- One sheet of a two-phase stepping motor's stator. Thirty-four of them and one end sheet make a stack 17.5 mm high, which must hold together before winding.
- Datum: the axis, and a line from it through one coil's middle.
- Rotor: 30 mm across, with 50 teeth 0.8 mm wide at 7.2 degrees; air gap 0.08 mm.
- Eight coils at 45 degrees, alternately phase A and B, which must pull alike. Each has 30 turns of 0.55 mm wire over a 1 mm liner, laid by a needle 1.5 mm wide from the bore.
- Four M3 screws pass through on radius 24.2, at 45, 135, 225 and 315 degrees.
- A shell of 54.8 mm bore goes round the stack, with room for compound.
- The flux alternates at up to 500 Hz.
- Needed: 340,000 a year.

Flux at 500 Hz calls for thin silicon steel, and 340,000 sheets a year call for a progressive die. I take 0.5 mm M400-50A.

Each of the eight poles is 4.2 mm wide and ends in a shoe with five teeth at the rotor's 7.2 degree pitch. The gaps between teeth are 1.1 mm wide and 0.6 mm deep, which leaves teeth 0.8 mm wide like the rotor's. The bore is 30.16 mm and the outside 54.65 mm.

The screws fall on the roots of four poles, all of one phase. I put the same 3.4 mm hole in all eight roots, so that both phases have equal iron. A 2.8 mm radius flares each root and gives back the width that the hole takes.

A peg of 1.5 mm, half-sheared to 0.25 mm, stands in the middle of each pole on radius 19. It presses into the pit of the next sheet with 0.02 mm of interference, so the die delivers a locked stack.

The model, in FreeCAD:

```python
"""Stator lamination."""

import math
import FreeCAD as App
import Part
from FreeCAD import Vector

TIE_R = 24.2
TIE_HOLE_D = 3.4
SHEET_T = 0.5
INTERLOCK_D = 1.5
INTERLOCK_H = 0.25
INTERLOCK_PRESS = 0.02
STATOR_INTERLOCK_R = 19  # one in each pole
SHELL_BORE_D = 54.8
SHELL_PLAY = 0.15  # filled with retaining compound
POLES = 8
POLE_TEETH = 5
POLE_W = 4.2
POLE_ROOT_R = 2.8  # flares the root, so that the two necks beside its hole are as wide as the pole
SHOE_W = 8.3
SHOE_BACK = 16.5  # from the axis
YOKE_FLAT = 22.5  # from the axis
STATOR_GAP_W = 1.1  # between two teeth
TOOTH_H = 0.6
SLOT_CORNER_R = 0.3
ROTOR_D = 30
AIR_GAP = 0.08
ROTOR_TEETH = 50
STATOR_D = SHELL_BORE_D - SHELL_PLAY
STATOR_BORE_D = ROTOR_D + 2 * AIR_GAP
TOOTH_ANGLE = 360 / ROTOR_TEETH
POLE_ANGLE = 360 / POLES
ORIGIN = Vector(0, 0, 0)
UP = Vector(0, 0, 1)


def lean(height, angle):
    return height * math.tan(math.radians(angle))


def polar(radius, angle):
    return radius * math.cos(math.radians(angle)), radius * math.sin(math.radians(angle))


COIL_ANGLES = [90 + POLE_ANGLE * k for k in range(POLES)]
ROOT_HOLES = [polar(TIE_R, angle) for angle in COIL_ANGLES]  # four take the tie screws, and four make the other phase's poles alike
STATOR_INTERLOCKS = [polar(STATOR_INTERLOCK_R, angle) for angle in COIL_ANGLES]
STATOR_GAP_ANGLES = [POLE_ANGLE * pole + TOOTH_ANGLE * (k + 1 - POLE_TEETH / 2) for pole in range(POLES) for k in range(POLE_TEETH - 1)]


def rounded(points):
    """A polygon from (x, y) and (x, y, corner radius)."""
    corners = [Vector(p[0], p[1], 0) for p in points]
    stops = []  # start, middle and end of each corner
    for i, p in enumerate(points):
        corner = corners[i]
        if len(p) == 2:
            stops.append((corner, None, corner))
            continue
        radius = p[2]
        before = (corners[i - 1] - corner).normalize()
        after = (corners[(i + 1) % len(corners)] - corner).normalize()
        half = before.getAngle(after) / 2
        reach = radius / math.tan(half)
        middle = corner + (before + after).normalize() * (radius / math.sin(half) - radius)
        stops.append((corner + before * reach, middle, corner + after * reach))
    edges = []
    for i, (start, middle, end) in enumerate(stops):
        edges.append(Part.LineSegment(stops[i - 1][2], start).toShape())
        if middle is not None:
            edges.append(Part.Arc(start, middle, end).toShape())
    return Part.Face(Part.Wire(edges))


def slot_wall(mouth, inset=0):
    """Corners round the slot between the pole on +x and the next one, inset from the iron; mouth gives those before the shoe's back."""
    back, flank, floor = SHOE_BACK + inset, POLE_W / 2 + inset, YOKE_FLAT - inset
    half = [*mouth, (back, flank, SLOT_CORNER_R), (floor, flank, POLE_ROOT_R - inset)]
    c, s = polar(1, POLE_ANGLE)
    return [*half, (floor, lean(floor, POLE_ANGLE / 2), SLOT_CORNER_R), *[(x * c + y * s, x * s - y * c, *r) for x, y, *r in reversed(half)]]


def winding_slot():
    return slot_wall([(STATOR_BORE_D / 2 - 2, SHOE_W / 2), (SHOE_BACK, SHOE_W / 2, SLOT_CORNER_R)])


def tooth_gap():
    """The round-ended gap between two teeth, on +x."""
    x, r = STATOR_BORE_D / 2, STATOR_GAP_W / 2
    h = TOOTH_H - r
    return Part.Face(Part.Wire([
        Part.LineSegment(Vector(x - h, -r, 0), Vector(x + h, -r, 0)).toShape(),
        Part.Arc(Vector(x + h, -r, 0), Vector(x + h + r, 0, 0), Vector(x + h, r, 0)).toShape(),
        Part.LineSegment(Vector(x + h, r, 0), Vector(x - h, r, 0)).toShape(),
        Part.Arc(Vector(x - h, r, 0), Vector(x - h - r, 0, 0), Vector(x - h, -r, 0)).toShape(),
    ]))


slot = rounded(winding_slot()).extrude(UP * SHEET_T)
gap = tooth_gap().extrude(UP * SHEET_T)
# turned so that the bore's seam falls in a winding slot
bore = Part.makeCylinder(STATOR_BORE_D / 2, SHEET_T).rotated(ORIGIN, UP, POLE_ANGLE / 2)

sheet = Part.makeCylinder(STATOR_D / 2, SHEET_T).cut(bore)
sheet = sheet.cut([slot.rotated(ORIGIN, UP, POLE_ANGLE * k) for k in range(POLES)])
sheet = sheet.cut([gap.rotated(ORIGIN, UP, a) for a in STATOR_GAP_ANGLES])
sheet = sheet.cut([Part.makeCylinder(TIE_HOLE_D / 2, SHEET_T, Vector(x, y, 0)) for x, y in ROOT_HOLES])

sheet = sheet.cut([Part.makeCylinder((INTERLOCK_D - INTERLOCK_PRESS) / 2, INTERLOCK_H, Vector(x, y, 0)) for x, y in STATOR_INTERLOCKS])
sheet = sheet.fuse([Part.makeCylinder(INTERLOCK_D / 2, INTERLOCK_H, Vector(x, y, SHEET_T)) for x, y in STATOR_INTERLOCKS])

result = sheet.removeSplitter()
Part.show(result)
```
